Mains wiring, moving air and a UV tube share one aluminium duct behind a cabinet, and this partition is the wiring's floor. From the cabinet's centreline, the back wall's front face and the bench, the duct's inside runs from y = 2.7 to 49.5 and z = 13.5 to 125.5, with a front sill up to z = 53.5, above which it is open to the back wall's rear face at y = 1.2, and a rear shoulder that slopes from y = 31.1, z = 125.5 down to y = 49.5, z = 93.7 and has a window for the tube; the fan's space lies left of x = -245, and air enters to the right of x = 248. The 16 mm tube lies from x = 24 to 312 at y = 38, z = 109, behind an upright screen at y = 25 to 26.5 that starts at x = 6; the air must rise to it and then pass under the wiring to the fan. The wiring must lie at least 20 mm above the work floor at z = 33, a fan lead leaves to the left and a 4 mm sensor lead passes at x = 120, y = 16; 600 a year.

One strip of 1.5 mm 5052 with two opposite bends does three jobs. It is laser cut to the duct's inside and welded in, and its seams are sealed. The middle is the wiring's floor, with its top at z = 55, 22 mm above the work floor. The left end turns up to the duct's roof and shuts the wiring off from the fan.

The right end turns down to the duct's floor as a weir. Right of x = 9 and behind y = 26.5 the tray is cut away under the tube, and there the weir ends at z = 38. Incoming air has to climb 24.5 mm over it toward the tube, and can then drop and run on under the tray. That misses the brief: the tube's underside is at z = 101, 63 mm above the weir's edge, and nothing makes the air rise to it.

The tray must stay whole under the tube, with its top at z = 55, and be open only near the tube's left end, from x = 9 to 89 behind y = 26.5. All the air then runs along the tube before it drops. The opening of 80 x 23 = 1840 mm² is about as large as the passage under the tray, 46.8 x 40 = 1872 mm², but the way beside the tube is narrower, so the fan's flow has to be measured with the new tray.

Two 8 mm holes with grommets pass the fan's and the sensor's leads.

The part in OpenSCAD (millimetres):

```openscad
// Wiring tray. Floor of the wiring bay; one end turns up to close the bay, one down as a weir that lifts the air toward the tube

$fn = 96;
eps = 0.01;

HALF = 737 / 2;
SS = 1.2;
AL = 1.5;
SMALL_GROMMET = 8;
HAT_X = 120;
BACK_DEPTH = 32;
DUCT_Z = 12;
DUCT_TOP = 127;
DUCT_DEPTH = 51;
SHOULDER_LEAN = 30;
SHOULDER_Z = DUCT_TOP - (DUCT_DEPTH - BACK_DEPTH) / tan(SHOULDER_LEAN);
DUCT_SECTION = [[SS, DUCT_TOP], [BACK_DEPTH, DUCT_TOP], [DUCT_DEPTH, SHOULDER_Z], [DUCT_DEPTH, DUCT_Z], [SS, DUCT_Z]];
SILL_Z = 38;
LOOM_Y = 16;
BAY_X = 245;
TRAY_Z = 53.5;
SCREEN_X = 6;
SCREEN_Y = 25;
FAN_LEAD = [AL - BAY_X, 21, 75];  // through the tray's end
TRAY_LEAD = [HAT_X, LOOM_Y, TRAY_Z + AL];

function arc(centre, r, from, to, steps = $fn / 4) =
    [for (i = [0 : steps])
        let (a = from + (to - from) * i / steps)
        centre + r * [cos(a), sin(a)]];

// Section of bent sheet, with an outer radius of twice its thickness at each bend.
module bent_section() {
    up = [2 * AL - BAY_X, TRAY_Z + 2 * AL];
    down = [BAY_X, TRAY_Z - AL];
    polygon(concat(
        [[AL - BAY_X, DUCT_TOP]],
        arc(up, AL, 180, 270),
        arc(down, 2 * AL, 90, 0),
        [[BAY_X + 2 * AL, DUCT_Z], [BAY_X + AL, DUCT_Z]],
        arc(down, AL, 0, 90),
        arc(up, 2 * AL, 270, 180),
        [[-BAY_X, DUCT_TOP]]
    ));
}

// The inside of the duct, to which its partitions are cut.
module duct_room() {
    rotate([90, 0, 90])
        linear_extrude(2 * (HALF - AL), center = true) {
            offset(r = AL) offset(delta = -2 * AL) polygon(DUCT_SECTION);
            translate([SS, TRAY_Z - eps])
                square([SCREEN_Y, DUCT_TOP - AL - TRAY_Z + eps]);
        }
}

module tray() {
    difference() {
        intersection() {
            translate([0, DUCT_DEPTH, 0])
                rotate([90, 0, 0])
                    linear_extrude(DUCT_DEPTH) bent_section();
            duct_room();
        }
        // the bend passes inside the sill
        translate([BAY_X, 0, TRAY_Z - 2 * eps])
            cube([4 * AL, SS + AL, 4 * AL]);
        // open under the tube
        translate([SCREEN_X + 2 * AL, SCREEN_Y + AL, SILL_Z])
            cube([BAY_X, DUCT_DEPTH, TRAY_Z]);
        translate(FAN_LEAD)
            rotate([0, 90, 0])
                cylinder(d = SMALL_GROMMET, h = 4 * AL, center = true);
        translate(TRAY_LEAD)
            cylinder(d = SMALL_GROMMET, h = 4 * AL, center = true);
    }
}

tray();
```
